Each of the two big joints of a collaborative arm needs a ring that drives the next link and measures the torque on its way, for 200 rings a year. Heights count from the gear's output flange.

- Output flange: bears from Ø110 to Ø138, with a centring step Ø109.9 × 1. Twelve M6 screws on Ø122, every 30° from 0°. A hub of Ø41 rises to +8 in the middle.
- Link: bears at +17, round the axis, in a bore of Ø84.02 from +14 up. Eight M8 screws on Ø66, the first at 22.5°; three 5 mm dowels on the same circle at 0°, 90° and 270°. Below +14 it is open to Ø143.

Rated torque is 438 N·m, peak 800. Strain gauges want about 600 µε at the rated torque. The arm's weight also tilts the ring with up to 390 N·m, which should hardly bend it.

A rim for the gear, a hub for the link and twelve spokes between them: the torque bends the spokes sideways, while tilt meets their full height. The steel is 42CrMo4, for its high yield. I turn the ring, then mill the spokes in the set-up that makes the holes. Only the 1.5 mm relief under their outer ends, in the bays, is milled from below, in a second set-up.

A spoke is 4.5 mm wide, 11 high and 18.5 long. Twelve fit between the rim's screws, where they run on into bays and so gain length. Between its 2.7 mm fillets, 13.1 mm bend. At 800 N·m each spoke takes 800 / 12 / 0.052 = 1,280 N, so 1,280 × 6.5 / 37 mm³ gives about 225 MPa. At 438 N·m that is about 123 MPa, or 600 µε.

Hub and spokes stand 1.5 mm back from the rim's lower face, and the spokes end 1.5 mm under the link. So nothing but the spokes carries torque. The M6 heads are sunk 6.5 mm into the rim.

CAD program (CadQuery, mm):

```python
"""Torque ring 40. Twelve tall, slim spokes: stiff against the link's weight and tilt, and soft enough sideways to measure the torque. Each runs on into a bay between two of the rim's screws."""

import math
import cadquery as cq

HUB_PILOT = 3
HEAD_ROOM = 1.5
RELIEF = 1.5  # hub and spokes of a torque ring stand so far back from its rim's face
DOWELS = (0, 90, 270)  # they stand unevenly, so that a link fits one way only

CLEAR = {6: 6.6}
HEADS = {6: 10}

tube = (15.5, 17.5)
wall = 3  # the output flange's hub, which holds the cable tube true
circular, rim, rim_inner = 69, 12.5, 55
spoke, spoke_end, root = 4.5, 61, 2.7
hub, dowel = 42, 5
gear_screws = (12, 61, 6, 40)
hub_screws = (8, 33, 8, 25)
hub_height = rim + HEAD_ROOM + HUB_PILOT
sunk = gear_screws[2] + 0.5
edge = 0.4

# Its hub touches nothing but its link, so that the spokes take all the torque.
bore = tube[1] + wall + 0.5
hub_radius = hub - 0.03
part = (
    cq.Workplane("XZ")
    .polyline([
        (bore, RELIEF + edge), (bore + edge, RELIEF),
        (rim_inner, RELIEF),
        (rim_inner, edge), (rim_inner + edge, 0),
        (circular - edge, 0), (circular, edge),
        (circular, rim - edge), (circular - edge, rim),
        (hub_radius, rim),
        (hub_radius, hub_height - edge), (hub_radius - edge, hub_height),
        (bore + edge, hub_height), (bore, hub_height - edge),
    ])
    .close()
    .revolve(360, (0, 0, 0), (0, 1, 0))
)

# Inner and outer radius of the windows between the spokes.
inner, outer = hub + 0.5, rim_inner - 0.5
bay = spoke + 4 * root + 0.8
length = spoke_end - inner
count = gear_screws[0]
pitch = 360 / count


def beside_spoke(x, y):
    """A point given along and across the spoke that borders the window from below."""
    a = math.radians(pitch / 2)
    return x * math.cos(a) + y * math.sin(a), y * math.cos(a) - x * math.sin(a)


lower = [
    beside_spoke(math.sqrt(inner**2 - (spoke / 2) ** 2), spoke / 2),
    beside_spoke(spoke_end, spoke / 2),
    beside_spoke(spoke_end, bay / 2),
    beside_spoke(math.sqrt(outer**2 - (bay / 2) ** 2), bay / 2),
]
upper = [(x, -y) for x, y in reversed(lower)]

window = (
    cq.Workplane("XY")
    .moveTo(*lower[0])
    .lineTo(*lower[1])
    .lineTo(*lower[2])
    .lineTo(*lower[3])
    .threePointArc((outer, 0), upper[0])
    .lineTo(*upper[1])
    .lineTo(*upper[2])
    .lineTo(*upper[3])
    .threePointArc((inner, 0), lower[0])
    .close()
    .extrude(rim)
    .edges("|Z")
    .fillet(root)
)

relief = (
    cq.Workplane("XY")
    .center(spoke_end - length / 2, 0)
    .rect(length, bay)
    .extrude(RELIEF)
    .edges("|Z")
    .fillet(root)
)

for k in range(count):
    part = part.cut(window.rotate((0, 0, 0), (0, 0, 1), k * pitch))
for k in range(count):
    part = part.cut(relief.rotate((0, 0, 0), (0, 0, 1), (k + 0.5) * pitch))

# The gear's screws stand between the spokes of the torque ring.
part = (
    part.copyWorkplane(cq.Workplane("XY", origin=(0, 0, rim)))
    .polarArray(gear_screws[1], 0, 360, count)
    .cboreHole(CLEAR[gear_screws[2]], math.ceil(HEADS[gear_screws[2]] + 0.5), sunk)
)

part = (
    part.copyWorkplane(cq.Workplane("XY", origin=(0, 0, hub_height)))
    .polarArray(hub_screws[1], 180 / hub_screws[0], 360, hub_screws[0])
    .hole(hub_screws[2])
)

part = (
    part.copyWorkplane(cq.Workplane("XY", origin=(0, 0, hub_height)))
    .pushPoints([
        (hub_screws[1] * math.cos(math.radians(a)), hub_screws[1] * math.sin(math.radians(a)))
        for a in DOWELS
    ])
    .hole(dowel - 0.02)
)

result = part
```
